Please design the cover of a 200 g combat robot, two a year. It closes the tub, holds the battery down and takes a 30 N grip.

Datum: middle of the front lip; x back, y right, z up from the underside.
- Opening, corners rounded up to 1.7: y ±54.2, from x 19.7, seat at z 29.4. Behind x 73 the seat curves down at radius 13.4 about z 16, to a ledge at z 20.
- Weapon rim, to stay clear of: y −21.8 to −2.2 back to x 37.2; y −2.2 to 9.7 back to x 45.2; y 9.7 to 18 back to x 22.5.
- M2 threads: (23, −50.8) at the seat; (23, 50.8) and (46, −6.2), 3 lower; one on the curve, y 33.5, at 45°.
- Under the cover the seat reaches in to y ±52.9, to x 21.4 at the front left and to x 46.5 behind the weapon rim. Around the two lower threads it is cut away, 6.6 across.
- Battery foam, 10 × 26 about (65, −1): hold its top at z 21.6.
- Switch head, 5.6 across, at (56.5, 46); power light at (60.5, 50.8).
- Power board, x 40 to 64.5, y 24.5 to 52.5: screw heads reach z 28.9.

The cover has to be light, yet carry a hand and press on the battery. I print it in PETG, outer face down: the bed gives a flat top, and everything inside grows upwards. The curved rear edge needs supports, and so do the head seats in the two sunk screw holes: rings 0.9 wide that start in the air, 3 mm above the bed.

The skin is 1.4 mm. Three ribs, 1.6 wide and 2.8 deep, stiffen it. The cross rib stops 1 mm short of the power board, whose screw heads leave only 0.5 under the skin.

The outline leaves 0.2 to the opening and to the stepped weapon rim. A hollow frame, 8 × 22 with 1.2 walls, reaches 7.8 down to the battery's foam.

Two screws sit in bosses that reach down to the lower threads, so their heads end 1 mm below the top. The rear screw gets a small flat on the curve. A 6.6 hole lets the switch screw out whole, and a 3 mm hole shows the light. The 30 N grip has to be tested.

The model, in build123d:

```python
"""Lid."""

from math import cos, radians, sin
from build123d import *

WIDTH, HEIGHT = 112, 30
TAIL_X, TAIL_Z, TAIL_R = 73, 16, 14  # the round rear edge
LENGTH = TAIL_X + TAIL_R
SIDE = 1.8
FLOOR = 1.2
RIB = 1.2
REAR_TOP = 20  # the lid ends on the rear wall
INSIDE = WIDTH / 2 - SIDE
PLAY = 0.2  # between printed pieces
SPIN_X, SPIN_Z = 13, 32.5
SLOT_W, SLOT_END = 7.5, 42.5  # the slot runs from the middle to the right
WELL_BACK = 1.8
COLLAR = 2.2
NUT_ROOM, NUT_END = 8, 18  # scallop under the bar's nut
SWAY_AT = SPIN_X + 1.5, SPIN_Z - 1.2  # the scallop's middle lies back and down from the weapon's axis, the way that a hit pushes the weapon
BAR_Y = 2
MOTOR_H = 18.6
MOTOR_Y = BAR_Y - MOTOR_H
BRACKET_T = 5
BRACKET_Y = MOTOR_Y - BRACKET_T
FLANGE_X = 21.4
LID_T, LID_SEAT, LID_FRONT, LID_CORNER = 1.4, 29.4, 19.9, 1.5
LID_TOP, LID_R = LID_SEAT + LID_T, LID_SEAT - TAIL_Z
LID_RIB, LID_RIB_H, LID_RIBS = 1.6, 2.8, (50.6, 4, -26)  # x of the cross rib, y of the long one and of the one beside the notch
NOTCH_X, NOTCH_RIM, NOTCH_R = (37.4, 45.4), 2.2, 1
CORNER_X, CORNER_Y = 23, 50.8
MIDDLE_SCREW = 46, -6.2
TAIL_SCREW_Y, TAIL_SCREW_ANGLE = 33.5, 45
SINK, SINK_D = 3, 4.1  # two of the screws lie sunk in their holes
SWITCH_AT, SWITCH_HOLE = (56.5, 46), 6.6
LIGHT_AT, LIGHT_HOLE = (60.5, 50.8), 3
M2_CLEAR = 2.3
M2_BOSS = 6.2
BATTERY, BATTERY_AT = (17, 46, 12), (65, -1)  # it lies flat in the middle of the tub, and swells into its two pads
BATTERY_PAD, SQUEEZE = (10, 26, 6), 1.8
BATTERY_Z = FLOOR + BATTERY_PAD[2] - SQUEEZE
BATTERY_TOP = BATTERY_Z + BATTERY[2]
POWER_BOARD = (24.5, 28, 1.2)
POWER_AT = (52.25, 38.5)
UP = Align.CENTER, Align.CENTER, Align.MIN
TAIL_OUT = Vector(sin(radians(TAIL_SCREW_ANGLE)), 0, cos(radians(TAIL_SCREW_ANGLE)))


def on_tail(radius):
    return Plane(Vector(TAIL_X, TAIL_SCREW_Y, TAIL_Z) + TAIL_OUT * radius, x_dir=(0, 1, 0), z_dir=TAIL_OUT)


LID_SCREWS = [(CORNER_X, -CORNER_Y, LID_SEAT), (CORNER_X, CORNER_Y, LID_SEAT - SINK), (*MIDDLE_SCREW, LID_SEAT - SINK)]
SPOT_FACE = 0.2  # flat for the screw on the lid's round edge


def lid_plan(play):
    """The lid from above with its stepped notch, grown by play."""
    half, front, back = INSIDE - PLAY + play, LID_FRONT - play, LENGTH + 2
    left, step, right = BRACKET_Y - 2 * PLAY + play, -NOTCH_RIM - PLAY + play, SLOT_W + NOTCH_RIM + PLAY - play
    near, far = NOTCH_X[0] - play, NOTCH_X[1] - play
    clear, scallop = SWAY_AT[0] + NUT_ROOM + PLAY - play, NUT_END + PLAY - play  # room for the bar's nut
    with BuildSketch() as plan:
        Polygon((front, -half), (back, -half), (back, half), (front, half), (front, scallop), (clear, scallop), (clear, right), (far, right), (far, step),
                (near, step), (near, left), (front, left), align=None)
        fillet([v for v in plan.vertices() if v.X < LID_FRONT + 1 and abs(v.Y) > INSIDE - 1], LID_CORNER + play)
        fillet([v for v in plan.vertices() if abs(v.X - near) + abs(v.Y - step) < 0.01], NOTCH_R + play)
    return plan.sketch


with BuildPart() as lid:
    with BuildSketch(Plane.XZ):
        with Locations((TAIL_X, TAIL_Z)):
            Circle(LID_R + LID_T)
            Circle(LID_R, mode=Mode.SUBTRACT)
        with Locations((TAIL_X, REAR_TOP + PLAY)):
            Rectangle(HEIGHT, HEIGHT, align=Align.MIN, mode=Mode.INTERSECT)
        with Locations((0, LID_SEAT)):
            Rectangle(TAIL_X, LID_T, align=Align.MIN)
    extrude(amount=WIDTH / 2, both=True)
    with Locations(*LID_SCREWS[1:]):
        Cylinder(M2_BOSS / 2, SINK, align=UP)
    extrude(lid_plan(0), amount=LID_TOP + 1, mode=Mode.INTERSECT)
    with BuildSketch(Plane.XY.offset(LID_SEAT)):  # three ribs
        with Locations((LID_RIBS[0], -CORNER_Y)):
            Rectangle(LID_RIB, CORNER_Y + POWER_AT[1] - POWER_BOARD[1] / 2 - 1, align=(Align.CENTER, Align.MIN))
        with Locations((SLOT_END + WELL_BACK + COLLAR + 2 * PLAY, LID_RIBS[1])):
            Rectangle(TAIL_X - SLOT_END, LID_RIB, align=(Align.MIN, Align.CENTER))
        with Locations((LID_RIBS[0], LID_RIBS[2])):
            Rectangle(LID_RIBS[0] - FLANGE_X - 2 * PLAY, LID_RIB, align=(Align.MAX, Align.CENTER))
    extrude(amount=-LID_RIB_H)
    with BuildSketch(Plane.XY.offset(LID_SEAT)):  # the frame that presses on the battery's pad
        with Locations(BATTERY_AT):
            RectangleRounded(BATTERY_PAD[0] - 2, BATTERY_PAD[1] - 4, 2)
            RectangleRounded(BATTERY_PAD[0] - 2 - 2 * RIB, BATTERY_PAD[1] - 4 - 2 * RIB, 2 - RIB, mode=Mode.SUBTRACT)
    extrude(amount=BATTERY_TOP + BATTERY_PAD[2] - SQUEEZE - LID_SEAT)
    with Locations(*[(x, y, z + LID_T) for x, y, z in LID_SCREWS[1:]]):
        Cylinder(SINK_D / 2, SINK, align=UP, mode=Mode.SUBTRACT)
    with Locations(on_tail(LID_R + LID_T - SPOT_FACE)):
        Cylinder(SINK_D / 2, 1, align=UP, mode=Mode.SUBTRACT)
    with Locations(*LID_SCREWS, on_tail(LID_R)):
        Hole(M2_CLEAR / 2, SINK)
    for at, d in ((SWITCH_AT, SWITCH_HOLE), (LIGHT_AT, LIGHT_HOLE)):
        with Locations((*at, LID_TOP)):
            Hole(d / 2, 2 * LID_T)

result = lid.part
```
